Four power wires, each 1.9 mm over its insulation, leave a motor's frame through one window. Two things are needed of the seal: it keeps coolant mist out (IP55, 80 °C), and before that it stops liquid resin from running out while the stator is potted.

Datum: the frame's outer face and the window's centre. The window is 9 x 6.4 mm with 1.5 mm corners, through a wall 3 mm thick. The wires stand in one row, touching each other, 1.65 mm from the centre toward the rear. On the outside a screwed-down plastic housing covers the seal with a pocket of 10.4 x 7.6 mm, 5.1 mm high, and the wires leave through a mouth of 8 x 5.6 mm in its top. The seal is threaded over the wires before their plug is fitted.

50,000 a year.

One nitrile block does both jobs. Its neck, 8.9 x 6.3 mm and 3.1 mm long, lines the window and holds the resin back. Its head, 10.2 x 7.4 mm, sits in the pocket. It is 6 mm high where the pocket has 5.1 mm, so screwing the housing down squeezes it by 0.9 mm. The rubber then spreads onto the pocket's walls and the wires. About 50 mm³ of it finds no room there and rises some 1.7 mm into the mouth, which must therefore stay open round the wires.

The wires touch, so four separate holes of 1.7 mm would leave skins of only 0.2 mm between them, which would tear. I join them into one scalloped slot: four round lobes, each 0.2 mm under the wire's size, with waists 0.8 mm wide. The rubber reaches in between the wires from both sides.

The row is off centre, yet about 0.65 mm of rubber is left between the slot and the neck's edge. Compression moulding needs a single scalloped core, drawn out lengthwise.

The part in FreeCAD (millimetres):

```python
"""Wire seal. A gland: the outlet (the plastic housing) squeezes it round the wires; its neck lines the window of the frame and closes it while the stator is potted.

The origin is the window's centre on the frame's outer face; z runs outward, and the motor's rear is -y."""

import math

import FreeCAD as App
import Part
from FreeCAD import Vector

stack_at, lamination_t, laminations = 18.5, 0.5, 60
stack_length = laminations * lamination_t
stack_end_at = stack_at + stack_length
insulator_h = 4.7
ring_board_t = 1
ring_board_at = stack_end_at + insulator_h
outlet_at = 53.5
window = (9, 6.4)
window_r = 1.5
seal_size = (10.4, 7.6, 6)
seal_neck_h = 3.1
wire_grip, seal_waist = 0.2, 0.8  # the seal's slot is this much smaller than each wire, and this wide between two
wire_d = 1.9
wire_row_at = ring_board_at + ring_board_t + wire_d / 2  # the wires' row; like outlet_at, the window's centre, it is measured along the motor toward the rear


def pad(width, length, height, corner, z=0):
    box = Part.makeBox(width, length, height, Vector(-width / 2, -length / 2, z))
    upright = [e for e in box.Edges if e.BoundBox.ZLength > height / 2]
    return box.makeFillet(corner, upright)


wire_angles = {"earth": 180, "U": 90, "V": 270, "W": 0}  # only the order of the names counts here: it is their order in the row
wire_row = {name: (k - (len(wire_angles) - 1) / 2) * wire_d for k, name in enumerate(wire_angles)}  # x in the outlet


def wire_slot(height, z):
    """The wires' holes, joined by the waists between them."""
    row = sorted(wire_row.values())
    y = outlet_at - wire_row_at
    r = (wire_d - wire_grip) / 2
    dx = math.sqrt(r**2 - (seal_waist / 2) ** 2)  # from a hole's centre to where the waist meets it

    def arc(a, b, c):
        return Part.Arc(Vector(*a, z), Vector(*b, z), Vector(*c, z)).toShape()

    # round the outline: the low side toward +x, then the high side back
    edges = []
    for xs, way in ((row, 1), (row[::-1], -1)):
        d = way * dx
        side_y, other_y = y - way * seal_waist / 2, y + way * seal_waist / 2
        for x1, x2 in zip(xs, xs[1:]):
            edges.append(Part.LineSegment(Vector(x1 + d, side_y, z), Vector(x2 - d, side_y, z)).toShape())
            if x2 != xs[-1]:
                edges.append(arc((x2 - d, side_y), (x2, y - way * r), (x2 + d, side_y)))
        end = xs[-1]
        edges.append(arc((end - d, side_y), (end + way * r, y), (end - d, other_y)))
    return Part.Face(Part.Wire(edges)).extrude(Vector(0, 0, height))


seal = pad(seal_size[0] - 0.2, seal_size[1] - 0.2, seal_size[2], window_r)
seal = seal.fuse(pad(window[0] - 0.1, window[1] - 0.1, seal_neck_h, window_r, -seal_neck_h)).removeSplitter()
seal = seal.cut(wire_slot(seal_neck_h + seal_size[2], -seal_neck_h))

result = seal
Part.show(result)
```
